Please design the removable cover over a safety scanner at a rounded corner of a robot's body.

Datum is the centre of the corner's radius, with heights from the floor:
- The body's outside has a radius of 105 mm there and runs straight on both sides. The cover should be flush with it.
- The opening extends 28 mm along each straight side beyond the curve, and from z = 151 to z = 246.
- Below z = 151 lies the slot through which the scanner looks. Nothing may hang into it.
- The scanner's case reaches 97 mm from the datum and must not be touched.

Holding lugs are a separate job. Expect knocks from shoes and trolleys. Two per robot, 400 a year.

The cover is a plain curved panel, so it is one sheet, laser-cut and rolled, then powder coated. S235 rolls easily and takes welded lugs.

With 3 mm of steel the inside radius is 102 mm, which leaves nearly 5 mm to the scanner's case for a dent or a tolerance.

The panel is 94 mm high. It stops 1 mm below the opening's top, while its lower edge lies exactly at z = 151. So it forms the upper edge of the scanner's slot and does not cut into the view. Each straight leg is 27 mm long, which leaves a 1 mm seam at both ends. The panel comes straight out along the corner's diagonal.

CAD program (CadQuery, mm):

```python
"""Scanner hatch."""

import cadquery as cq

CORNER_R = 105
COVER_T = 3
SEAM = 1  # between neighbouring covers
SLOT_Z1 = 151
HATCH_LEG, HATCH_Z = 28, 246  # straight run of the hatch's opening beyond the corner, and the opening's top

r, leg = CORNER_R - COVER_T, SEAM - HATCH_LEG  # inside radius, and the end of the straight runs
hatch = (
    cq.Workplane("XY", origin=(0, 0, SLOT_Z1))
    .moveTo(CORNER_R, leg)
    .lineTo(CORNER_R, 0)
    .tangentArcPoint((0, CORNER_R), relative=False)
    .lineTo(leg, CORNER_R)
    .lineTo(leg, r)
    .lineTo(0, r)
    .tangentArcPoint((r, 0), relative=False)
    .lineTo(r, leg)
    .close()
    .extrude(HATCH_Z - SEAM - SLOT_Z1)
)

result = hatch
```
